Two joints of a robot arm are driven by belts, and each motor hangs on a plate that also sets the belt. One design serves both, so we need 600 a year.

Datum: the motor's axis, x along the belt. The motor has a 60 mm square flange, 6 mm thick, a Ø50 × 3 spigot and four clearance holes for M4 on Ø70, on the diagonals. Its flange passes through a window in the cheek, 65 × 63 mm, and ends level with the cheek's face. That face has M4 threads at x ±13, y ±36.5. The motor must shift 1.5 mm either way along x.

Plate and slide must stay within 47 mm of the axis and, across the belt, within 41.5 mm of it. The pulley's hub starts 7.5 mm in front of the motor's face. Belt pull peaks at 70 N. The place is closed and dry.

Motor flange and cheek lie in one plane, so a single flat plate can bridge them: no step, no bracket. It is milled from 10 mm 6061 plate down to 6 mm. That leaves 1.5 mm to the pulley's hub and gives the M4 motor screws one and a half diameters of thread.

A Ø50 bore takes the motor's spigot and keeps the shaft in place. The four threads on Ø70 take screws from behind the flange.

Four slots, 4.5 × 7.5 mm, run along the belt, so the plate slides 1.5 mm either way on the cheek and is then clamped from the front, where a hex key reaches.

A plain 62 × 82 mm rectangle would have corners 51 mm from the axis, outside the 47 mm allowed. The corners are therefore cut off. At the end of the slide the farthest point is 46 mm out.

CAD program (CadQuery, mm):

```python
"""Arm motor plate."""

import cadquery as cq

LEAD_IN = 0.5
CLEAR = {2: 2.4, 3: 3.4, 4: 4.5, 5: 5.5}
circle, m, spigot = 70, 4, 50  # 60 mm servo motor frame
PLATE, SLIDE = 6, 1.5  # motor plates, and how far each slides either way to tighten its belt
PLATE_HOLES = [(u, v) for u in (-13, 13) for v in (-36.5, 36.5)]

outline = [(31, -29), (31, 29), (19.5, 41), (-19.5, 41), (-31, 29), (-31, -29), (-19.5, -41), (19.5, -41)]
screws = PLATE_HOLES

plate = cq.Workplane("XY").polyline(outline).close().extrude(PLATE).edges("|Z").fillet(5)

# A fine-bored seat with a lead-in.
plate = (
    plate.faces(">Z").workplane(origin=(0, 0, PLATE))
    .hole(spigot)
    .faces("<Z").edges(cq.selectors.RadiusNthSelector(-1))
    .chamfer(LEAD_IN)
)

# Threads for the motor's screws, and slots for the plate's own.
plate = (
    plate.faces(">Z").workplane(origin=(0, 0, PLATE))
    .polarArray(circle / 2, 45, 360, 4)
    .hole(m)
    .faces(">Z").workplane(origin=(0, 0, PLATE))
    .pushPoints(screws)
    .slot2D(CLEAR[m] + 2 * SLIDE, CLEAR[m])
    .cutThruAll()
)

result = plate
```
